This block carries one end of a cupboard door on a cart, four to a cart and 120 a year, and the same block must serve top and bottom, left and right. Taking the pin's axis as datum, the 2 mm steel front panel lies 12.5 mm behind it, with two M3 clearance holes 5 mm inward of the pin and 5 mm above and below the block's middle, and a half-length grooved pin, 3 × 30, pressed in flush with the door's end 22 mm from the block's middle, turns in the block. The door surrounds it with a notch 20.6 mm high whose front wall is 3.5 mm from the pin's axis and whose inner end is 13 mm from it, swings 90°, and may take 50 N downward at a handle 120 mm from the pins, with 330 mm between upper and lower block.

The notch's front wall stays 3.5 mm from the pin while the door turns, so the nose round the pin is rounded to about 3 mm and keeps roughly 0.5 mm of air through the whole swing. That leaves a wall of 1.45 mm round the 3.1 mm hole, and 1.25 mm where its ends are widened to 3.5 mm. It is enough: 50 N at the handle pulls on a block with only 50 × 120 / 330 = 18 N, sideways while the door is shut and, on the upper block, straight off the panel when it is open. The 50 N itself rests on the blocks' tops. Should the upper block bear it all with the door open, at most 15.5 mm in front of the panel, and the 18 N pull where its 3.1 mm hole begins, 16 mm above its lower edge, its upper screw, 15 mm above that edge, is pulled with (50 × 15.5 + 18 × 16) / 15 = 71 N, which an M3 takes easily.

Behind the nose the block widens inward to a 9 mm foot on the panel. Two M3 threads, 7 mm deep, enter from the back and stop short of the front, so no screw shows.

The block is milled in 6061, 20 mm high, which leaves 0.3 mm above and below in the notch. It is symmetrical about its middle, so one part fits all four places.

The hole is widened to 3.5 mm for 4 mm at both ends, because the 3 × 30 pin would bind in a plain one. Half the pin's length, 15 mm, is grooved, but the door holds only 22 - 10.3 = 11.7 mm of it, so 3 mm of the grooves, about 3.2 mm across, end up in the block, and 3.3 mm when the door rests on the block's top. There they turn free, and the plain half of the pin turns in the 12 mm of 3.1 mm hole between the wide ends.

CAD program (CadQuery, mm):

```python
"""Hinge block, drawn where it stands on the cart: the pin's axis is at x = 140, y = 29.5, the panel's face at y = 42, and z = 0 is the block's middle. The front is toward -y, inward toward -x."""

import cadquery as cq

PITCH = {2: 0.4, 3: 0.5, 4: 0.7, 5: 0.8, 6: 1, 8: 1.25, 12: 1.75}  # ISO 261 coarse
FRONT_Y = 42
DOOR_PIVOT = (140, 29.5)
HINGE_H = 20
HINGE_X = (130, 144)
HINGE_SCREWS = [(135, -5), (135, 5)]

x, y = DOOR_PIVOT
points = [(HINGE_X[0], FRONT_Y), (HINGE_X[0], y + 4), (x - 3, y - 3), (x + 3, y - 3), (x + 3, y + 3), (x - 1, y + 6), (x - 1, FRONT_Y)]
block = cq.Workplane("XY").polyline(points).close().extrude(HINGE_H / 2, both=True)
for corner, r in zip(points, (0, 1, 3, 2.9, 2, 3, 0)):
    if r:
        block = block.edges(cq.selectors.NearestToPointSelector((*corner, 0))).fillet(r)

pin = cq.Workplane("XY", origin=(x, y, 0)).circle(3.1 / 2).extrude(HINGE_H / 2, both=True)
room = cq.Workplane("XY", origin=(x, y, HINGE_H / 2 - 4)).circle(3.5 / 2).extrude(4)  # room for the pin's grooves, which reach up to 3.3 into the block
block = block.cut(pin).cut(room).cut(room.mirror("XY"))

d, depth = 3, 7
back = cq.Workplane("XZ", origin=(0, FRONT_Y, 0)).pushPoints(HINGE_SCREWS)
threads = back.circle(d / 2).extrude(depth)
cores = (
    cq.Workplane("XZ", origin=(0, FRONT_Y, 0))
    .pushPoints(HINGE_SCREWS)
    .circle((d - PITCH[d]) / 2)
    .extrude(depth + 3 * PITCH[d])
)

result = block.cut(threads).cut(cores)
```
